The fixed side of the grip in a 2 t plate lifting clamp. A toothed cam presses the plate against this piece.

- Datum: centre of the floor of its recess, in a structural steel web; z toward the plate, mm.
- Recess: 28.3 diameter, 7.43 deep. The piece must turn freely in it.
- Its biting face must lie at z = 11.
- Held by an M6 countersunk screw, head 13.44 across at 90°, which must stay below the bite.
- The cam presses between 2.4 below and 11.9 above the axis.
- Load: 38 kN squeeze, with 9.8 kN downward along the plate.
- It must bite plate of up to 250 HB from a 200 kg lift upward, oily or scaled.
- 1,500 a year.

Two sharp rings do the biting, because smooth steel would slide on oily plate at the lightest lift. The outer ring is 24 across, so its radius of 12 just takes in the cam's highest point of pressure, 11.9. The inner ring is 16.6 across, and the screw's countersink forms its inside flank. That leaves the head 1.6 below the crests.

A 90° groove, 1.85 deep, parts the rings, and a cone of 30° a side backs the outer one. Both are open enough for a plain tool.

The body is 28 across and 11 thick. Its flat back has 582 mm², so a squeeze on the axis puts 65 MPa on the web. With the cam at its highest, the thrust lands off the axis. The downward pull, 7.3 above the middle of the recess wall, brings it in only to 11.9 − 9.8 / 38 × 7.3 = 10.0, where some 115 mm² at the top of the back carries it. That is about 330 MPa, just under the web's yield of 345, so the floor holds but may bed in a little at the edge. The recess wall takes the downward pull at 9.8 kN / (28 × 7.43) = 47 MPa.

It is turned from 16MnCr5 and case-hardened to 58 HRC, far above the plate's hardness, with a tough core behind the crests. It isn't tumbled, which would blunt them.

The model, in CadQuery:

```python
"""Swivel jaw. The crests of the teeth lie on z = 0."""

from math import radians, tan
import cadquery as cq

JAW_D, JAW_FACE_D, JAW_CONE = 28, 24, 30
JAW_T = 11
INNER_RING_D = 16.6
JAW_HOLE = 6.6
CONE_L, GROOVE = (JAW_D - JAW_FACE_D) / 2 / tan(radians(JAW_CONE)), (JAW_FACE_D - INNER_RING_D) / 4

# half section, with the 90 degree countersink running out to the inner ring
result = (
    cq.Workplane("XZ")
    .polyline([
        (JAW_HOLE / 2, -JAW_T), (JAW_D / 2, -JAW_T), (JAW_D / 2, -CONE_L), (JAW_FACE_D / 2, 0),
        (JAW_FACE_D / 2 - GROOVE, -GROOVE), (INNER_RING_D / 2, 0),
        (JAW_HOLE / 2, -(INNER_RING_D - JAW_HOLE) / 2),
    ])
    .close()
    .revolve(360, (0, 0, 0), (0, 1, 0))
)
```
